Two of these rails, 600 a year, form opposite sides of the welded frame under a floor-standing laboratory stirrer; weight is welcome here, as it steadies the stand. Measured from the rail's mid-length, underside and outer face: a 38 mm rubber foot is held from below by an M6 screw 213.2 mm to each side and 20 mm in; a sheet skin, 468 mm long inside, rests 20 mm up; its skirt hangs 0.8 mm off the outer face and takes M4 screws 143 mm to each side, 5 mm up. Four cross bars, cut to suit, are welded to the inner face. The loaded stand weighs 564 N, and on an uneven floor one rail may carry it all.

I take 40 x 20 mm flat bar in mild steel, sawn to 466.4 mm, which leaves 0.8 mm at each end inside the skin. The 20 mm thickness fills the height between feet and skin, and the 40 mm width gives the 38 mm foot a full seat. With 564 N at the middle of the 426 mm between feet, the bending stress is 60,100 / 2,667 = 22.5 MPa, so strength doesn't decide the section. The bar's 2.9 kg is useful ballast.

The foot threads go right through. The M4 skirt threads are blind, 8 mm deep in holes drilled to 11 mm, so the tap has room to run out. All are tapped after welding, when heat can no longer move them, and the frame is then zinc plated.

The model, in OpenSCAD:

```openscad
// Base rail. The origin is at mid-length and mid-width, on the underside; the outer face is at y = +20.

$fn = 96;

BASE = 470;
SKIN_T = 1;
BAR_W = 40;
BAR_T = 20;
SKIRT_GAP = 0.8;  // a washer at each skirt screw fills the gap
SKIRT_TAP = 8;
SKIRT_DRILL = 11;
RAIL_L = BASE - 2 * (SKIN_T + SKIRT_GAP);
RAIL_Y = (RAIL_L - BAR_W) / 2;
FOOT_H = 11;
SKIRT_SCREW_X = 143;
SKIRT_SCREW_Z = 16;
eps = 0.01;

SKIRT_TAPS = [for (x = [-SKIRT_SCREW_X, SKIRT_SCREW_X]) [x, BAR_W / 2, SKIRT_SCREW_Z - FOOT_H]];

// A blind hole that ends in the drill's point, down from the origin.
module drilled(d, depth) {
    rotate_extrude()
        polygon([
            [0, -depth - d / 2 / tan(59)],
            [d / 2, -depth],
            [d / 2, eps],
            [0, eps]
        ]);
}

module rail() {
    difference() {
        translate([-RAIL_L / 2, -BAR_W / 2, 0])
            cube([RAIL_L, BAR_W, BAR_T]);
        for (x = [-RAIL_Y, RAIL_Y])  // for the feet
            translate([x, 0, -eps])
                cylinder(d = 6, h = BAR_T + 2 * eps);
        for (place = SKIRT_TAPS)
            translate(place) rotate([-90, 0, 0]) {
                drilled(3.3, SKIRT_DRILL);
                translate([0, 0, -SKIRT_TAP])
                    cylinder(d = 4, h = SKIRT_TAP + eps);
            }
    }
}

rail();
```
